The navigation lidar on top of the truck has to scan level within 0.2°, though the post below it is welded. Design the plate between the lidar and its three pillars.

Origin: the lidar's axis; front is −y. The lidar is 59 mm square and weighs 320 g. Its top is a round cap 80 mm across, whose edge overhangs the body 91 mm above the underside. It has four M4 threads, 8 mm deep, on a 44 mm square in its underside, and a 10 mm plug that points down at (0, 10). The pillars are 25 mm high hexagons with M4 threads in their tops, at (±37, −14) and (0, 38). Shims will go on them.

Guards stand on both sides, so keep within x = ±80. The lidar should come off with its plate, for levelling on the truck without loosening the lidar itself. Indoor use, 300 trucks a year.

Three pillars always seat without rocking, and shims under the plate level it. A 0.1 mm shim over the 52 mm between front and rear pillars tips the scan by 0.11°, fine enough for 0.2°.

The plate is flat S235, 3.04 mm thick and laser cut. It carries only 320 g. The lidar's M4 × 8 screws come from below and still get 5 mm of thread.

The pillars' screws lie outside the lidar's 59 mm square. Their heads clear it by more than 3 mm, so with the guards off, a fitter can reach them with the lidar in place. It takes an L-shaped hex key, put in from the side below the lidar's cap: the screws sit 38 and 39.6 mm from the axis, under the cap's 40 mm radius, which blocks a straight driver.

The outline simply wraps the seven screw holes, with 4 mm corners. It is 88 mm wide, well inside the guards. All holes are 4.5 mm, and a 16 mm hole lets the plug through.

The model, in CadQuery:

```python
"""Lidar plate. It stands on three pillars, so that shims can level the scan."""

import cadquery as cq

SHEET = 3.04
CLEAR = {3: 3.4, 4: 4.5, 5: 5.5, 6: 6.6, 8: 9, 10: 11}
PILLARS = ((37, -14), (-37, -14), (0, 38))
LIDAR_PITCH = 44
LIDAR_PLUG, HEAD_HOLE = (0, 10), 16


def symmetric(*half):
    """An outline from its right half."""
    return [*half, *[(-u, v) for u, v in reversed(half)]]


plate = (
    cq.Workplane("XY")
    .polyline(symmetric((31, -31), (44, -20), (44, -6), (31, 31), (8, 45)))
    .close()
    .extrude(SHEET)
    .edges("|Z")
    .fillet(4)
    .faces(">Z")
    .workplane(origin=(0, 0, 0))
    .pushPoints([LIDAR_PLUG])
    .hole(HEAD_HOLE)
    .pushPoints(PILLARS)
    .hole(CLEAR[4])
    .rarray(LIDAR_PITCH, LIDAR_PITCH, 2, 2)
    .hole(CLEAR[4])
)

result = plate
```
